- Swings up 90° and folds one short bottom flap of a cardboard case, then holds it level. Two per machine, 50 a year.
- Datum is the pivot axis, with the plate in its raised position. It is welded to a 304 stainless hub whose top is 38 mm above the axis, 25 wide (12.5 either side) and 100 long.
- The flap's underside must end up 41 above the axis.
- The case's end wall is 46 from the axis. The flap is 140 long and hangs straight down there before folding.
- As the case moves on, the opposite flap arrives over the plate's free end, moving toward the pivot, and may sag a few millimetres.
- Lowered, the plate must stay above the returning conveyor, 167 below the axis.
- The actuator gives 10 N·m.

The hub top is at 38 and the flap belongs at 41, so 3 mm sheet fills the gap exactly. When the plate hangs down, its working face is 41 from the axis. The hanging flap is at 46, so they clear by 5 mm.

The plate reaches 149 from the axis, or 103 under the case. That supports most of the 140 flap, and lowered it still stays 18 above the returning conveyor.

The last 24 mm are bent down 15°, which puts the tip 6 mm lower. The opposite flap then slides up this lip instead of butting against an edge.

It is 100 wide, like the hub, and starts 12 behind the axis so that it covers the hub's top. Card rubs on it all day and would wear paint off, so it is bare 304, laser-cut with one bend.

The part in OpenSCAD (millimetres):

```openscad
// Folder plate, drawn upside down: z = 0 is the working face, 41 above the pivot axis, and z points down to the hub. x = 0 is over the axis.

$fn = 96;

FOLDER_W = 100;
FOLDER_T = 3;

function slanted(start, length, angle) = start + length * [cos(angle), sin(angle)];

function arc(centre, radius, angle, steps) =
    [for (i = [0:steps]) slanted(centre, radius, -90 + angle * i / steps)];

// The section of a sheet bent up by angle at the corner, inside radius t; the metal lies left of the line.
module folded(t, start, corner, length, angle) {
    radius = 2 * t;
    centre = corner + [-radius * tan(angle / 2), radius];
    end = slanted(corner, length, angle);
    steps = ceil($fn * angle / 360);
    inside = arc(centre, radius - t, angle, steps);

    polygon(concat(
        [start],
        arc(centre, radius, angle, steps),
        [end, slanted(end, t, angle + 90)],
        [for (i = [steps:-1:0]) inside[i]],
        [start + [0, t]]
    ));
}

translate([0, FOLDER_W, 0])
    rotate([90, 0, 0])
        linear_extrude(FOLDER_W)
            folded(FOLDER_T, [-12, 0], [126, 0], 24, 15);
```
